A cabinet door is held at 120° by a stay: a flat steel link with a pin at each end. One pin turns in a bracket on the door; the other slides along a slot in the cabinet, and the slot's end stops the door. Both pins should be the same part, 1,000 a year.

Count from the link's underside. The link is 4 mm thick, with reamed 10 mm holes. Below it come a nylon washer, 2 thick, and then the bracket's or rail's sheet, 2.5 thick, with a hole or slot 10.4 wide. With the door shut, the cabinet's sill lies 11.5 below the link.

Someone may push the open door's edge with 100 N, 587 from the hinge. The stay pulls 92 from the hinge, so the pin takes 100 × 587 / 92 = 640 N sideways.

The pin must stay fast in the link, yet the stay has to come off for service. Plant rooms are damp.

Fast in the link and loose in the sheet calls for two diameters on one turned pin. The seat, 10.06 mm, is pressed into the 10 mm hole until the 14 mm head meets the link. The shank below is 9.9 mm, so it passes that hole freely before the seat bites, and runs in the 10.4 mm slot with 0.5 mm of play.

The 640 N act in the middle of the sheet, 3.25 mm below the link. That bends the shank with 640 × 3.25 / (π × 9.9³ / 32) = 22 MPa, little for free-cutting steel, which suits a small part made on a bar lathe.

A groove with an 8 mm root takes a retaining clip, 16 mm across, too wide for the slot. It sits about 0.5 mm under the sheet, so the stay moves freely, and comes off with a simple tool. The pin ends 8.5 mm below the link and clears the sill by 3. Zinc plating guards it against damp.

The model, in OpenSCAD:

```openscad
// Stay pin. Pressed into the link up to its head; the link's underside lies on z = 0

$fn = 96;

STAY_LINK = [20, 4];
STAY_T = 2.5;
STAY_PIN = 10;
STAY_SHANK = 9.9;
STAY_HEAD = [14, 2.5];
WASHER = [10.5, 20, 2];
E_CLIP = [16, 1];  // DIN 6799, for a groove of 8: across, thickness

// Root diameter, first and last level
STAY_GROOVE_START = -WASHER[2] - STAY_T - 1.5;
STAY_GROOVE = [8, STAY_GROOVE_START, STAY_GROOVE_START + E_CLIP[1] + 0.05];

r = STAY_SHANK / 2;
seat = STAY_PIN / 2 + 0.03;
t = STAY_LINK[1];
head = STAY_HEAD[0];
high = STAY_HEAD[1];
end = STAY_GROOVE[1] - 2.5;

// Revolves corners [radius, z] about the z axis.
module turned(profile) {
    rotate_extrude() polygon(profile);
}

module ring_groove(root, first, last) {
    turned([[root / 2, first], [root, first], [root, last], [root / 2, last]]);
}

difference() {
    turned([
        [0, end],
        [r - 0.5, end],
        [r, end + 0.5],
        [r, 0],
        [seat, 0.5],
        [seat, t],
        [head / 2, t],
        [head / 2, t + high - 0.5],
        [head / 2 - 0.5, t + high],
        [0, t + high]
    ]);
    ring_groove(STAY_GROOVE[0], STAY_GROOVE[1], STAY_GROOVE[2]);
}
```
